- The wearer presses this on the back of a prosthetic hand to change grip. It passes the press to a small switch on the circuit board.
- It lies in an oval recess of the plastic back cover, 20.3 × 30.3 mm. The recess has a 10.5 mm round opening in the middle.
- The switch's button is 2.3 mm below the recess floor, on the same centre.
- The heads of the cover's two screws are sunk in the recess floor. The pad hides them, and must come away so that they can be reached.
- It should be found by touch, through a thin glove if need be.
- Load: a finger's press, many times a day. Skin contact, indoors.
- 400 a year.

One piece of rubber can be button, spring and cover, so I press the pad in EPDM. The base is an oval of 20 × 30 mm and 1 mm thick, 0.15 mm clear of the recess all round. It is held by adhesive and peels off to bare the screws.

A round key of 12.5 mm stands 0.5 mm above the base. Eight fields of the same height surround it, parted by 1.2 mm grooves, with a 1 mm gap round the key so that a fingertip finds its edge.

Behind the key a 3 mm stem reaches down 2 mm. It ends 0.3 mm short of the switch, so the pad doesn't hold it down at rest. Between the stem and the edge of the opening, 3.75 mm of rubber is free to flex and brings the key back.

The model, in FreeCAD:

```python
"""Switch pad."""

import FreeCAD as App
import Part
from FreeCAD import Vector

SWITCH_W = 20
SWITCH_H = 30
KEY_D = 12.5


def make_oval(width, height, z, thickness):
    """An upright oval plate, longest along y."""
    ellipse = Part.Ellipse(Vector(0, height / 2, z), Vector(width / 2, 0, z), Vector(0, 0, z))
    return Part.Face(Part.Wire(ellipse.toShape())).extrude(Vector(0, 0, thickness))


def make_switch_pad():
    """An oval with a round key and eight fields; a stem behind the key presses the board's switch."""
    pad = make_oval(SWITCH_W, SWITCH_H, 0, 1)

    fields = make_oval(SWITCH_W - 2, SWITCH_H - 2.4, 1, 0.5)
    fields = fields.cut(Part.makeCylinder(KEY_D / 2 + 1, 0.5, Vector(0, 0, 1)))
    for turn in (90, 40, 0, -40):
        bar = Part.makeBox(40, 1.2, 0.5, Vector(-20, -0.6, 1))
        fields = fields.cut(bar.rotated(Vector(0, 0, 0), Vector(0, 0, 1), turn))

    key = Part.makeCylinder(KEY_D / 2, 0.5, Vector(0, 0, 1))
    stem = Part.makeCylinder(1.5, 2, Vector(0, 0, -2))      # ends 0.3 short of the switch
    return pad.multiFuse(fields.Solids + [key, stem]).removeSplitter()


result = make_switch_pad()
Part.show(result)
```
